A pool cleaner's tube needs a wall down its middle that makes two separate water passages. A valve shuts them in turn, 4 to 8 times a second, and each time one side sees up to 100 kPa more than the other.

Measure from the wall's lower end, where it meets the valve chamber. The tube carries it from there to 241 mm, in a groove along each flank. The grooves open 20.1 mm either side of the middle. Their bottoms lie at 28.7 mm from the middle at the start, 28.4 at 19 mm, 26.9 at 31 mm, 24.9 at 39 mm and 24.3 at the far end. Groove width and the chamber's fork will follow your thickness. Tube and chamber are ASA, and no water may leak past. Chlorinated water, 0 to 50 °C; 30,000 a year.

The pulse sets the thickness. Across the 40.2 mm between the grooves, 100 kPa gives 0.1 × 40.2² / 8 = 20 N mm per mm of length. A 4 mm plate then sees 7.6 MPa; 3 mm would see 13.5 MPa, more than I want over millions of beats.

It is one plate from flank to flank, so no joint lies in the middle where bending is highest. ASA matches the neighbours, so the same solvent cement bonds and seals both edges and the lower end. The outline follows the groove bottoms 0.3 mm short: 56.8 mm wide at the chamber, 48 mm at the far end, 240.7 mm long. The long edges are chamfered 0.6 mm to find the grooves and not scrape the cement out. It is a plain injection moulding, parted in its middle plane.

The model, in build123d:

```python
"""Dividing wall. It parts the tube into two D-shaped passages, and takes the water hammer in one piece from flank to flank.

x is s, the way up the tube: the valve's pivot is at 121 and the wall's lower end at 129.3, not at 0. z = 0 is the wall's middle plane.
"""

from build123d import *

BOND = 0.1  # gap that the solvent cement fills between two ASA mouldings
PIVOT_S = 121
HAMMER_TIP = 4.5
TIP_PLAY = 0.2
SEAT_WALL = 3.5
APEX = HAMMER_TIP + TIP_PLAY + SEAT_WALL
DIVIDER = 4
DIVIDER_START = PIVOT_S + APEX + BOND
DIVIDER_END = 370
DIVIDER_EDGE = [(DIVIDER_START, 28.4), (148, 28.1), (160, 26.6), (168, 24.6), (DIVIDER_END, 24)]  # s, half width
DIVIDER_LEAD = 0.6

with BuildPart() as part:
    with BuildSketch():
        Polygon(*[(s, -half) for s, half in DIVIDER_EDGE], *reversed(DIVIDER_EDGE), align=None)
    extrude(amount=DIVIDER / 2, both=True)
    # Lead-in for the grooves
    chamfer(part.edges().filter_by(Plane.XY).filter_by(Axis.Y, reverse=True), DIVIDER_LEAD)

result = part.part
```
